- Job: tie together the two rear rails of a mobile robot's frame and carry the rear of its battery tray.
- Datum: robot's middle plane (x), floor (z).
- The rails are mild steel square tubes, 40 x 40 x 3 mm, running fore and aft. Their inner faces stand at x = -96 and +96, their centres at z = 232.
- The tray's underside lies at z = 252.
- Load: about half of a 4 kg battery, three times over on bumps (60 N). A caster under either rail, its wheel up to 217 mm behind this tube's centre line, may also be knocked sideways with 200 N at floor level.
- The whole frame is joined for good and then coated. Indoor use.
- 100 a year.

The tube has to fill 192 mm between the rails and bring its top level with theirs, at 252. The rails' own section does both, so I saw it from the same 40 x 40 x 3 S235 tube. The ends are plain and square. Their front and rear walls butt flat against the rails; at top and bottom the rails' rounded corners (radius 4.5 mm) leave a groove, which the weld fills.

Strength does not set the size. The sideways knock gives 200 x 232 = 46 N m of vertical bending and, as the caster stands behind the tube, at most 200 x 217 = 43 N m of level bending. The tube's section modulus, with its rounded corners, is about 4,800 mm³, so the stresses are 10 and 9 MPa, or 19 MPa together at worst. S235 yields at 235 MPa. The battery adds less than 1 MPa. A thinner tube would carry that, but it would be a second stock size and a harder weld to a 3 mm wall.

Welding closes both ends, and the hot air inside must get out. A 4 mm hole goes through the front and rear walls at mid length. It sits at half height, where vertical bending puts no stress. Level bending puts at most 9 MPa there, some 27 MPa at the hole's edge, which is harmless.

The part in build123d (millimetres):

```python
"""Cross tube, drawn on end: z = 0 is its end at the robot's x = -96, z runs along the robot's x, and x points down."""

from build123d import *

HEEL_X = 116
TUBE = 40
TUBE_WALL = 3
AIR_HOLE = 4


def facing(y, z=0, x=0):
    """A plane that looks forward, to -y; its x and y are the part's x and z."""
    return Plane((x, y, z), x_dir=(1, 0, 0), z_dir=(0, -1, 0))


def rod(plane, d, start, end):
    return Solid.make_cylinder(d / 2, end - start, plane.offset(start))


CROSS_L = 2 * HEEL_X - TUBE
length = CROSS_L
size = TUBE
wall = TUBE_WALL
hole = AIR_HOLE
at = [CROSS_L / 2]

with BuildPart() as section:
    with BuildSketch():
        RectangleRounded(size, size, 1.5 * wall)
        RectangleRounded(size - 2 * wall, size - 2 * wall, 0.5 * wall, mode=Mode.SUBTRACT)
    extrude(amount=length)
    for z in at:
        add(rod(facing(0, z), hole, -size, size), mode=Mode.SUBTRACT)

result = section.part
```
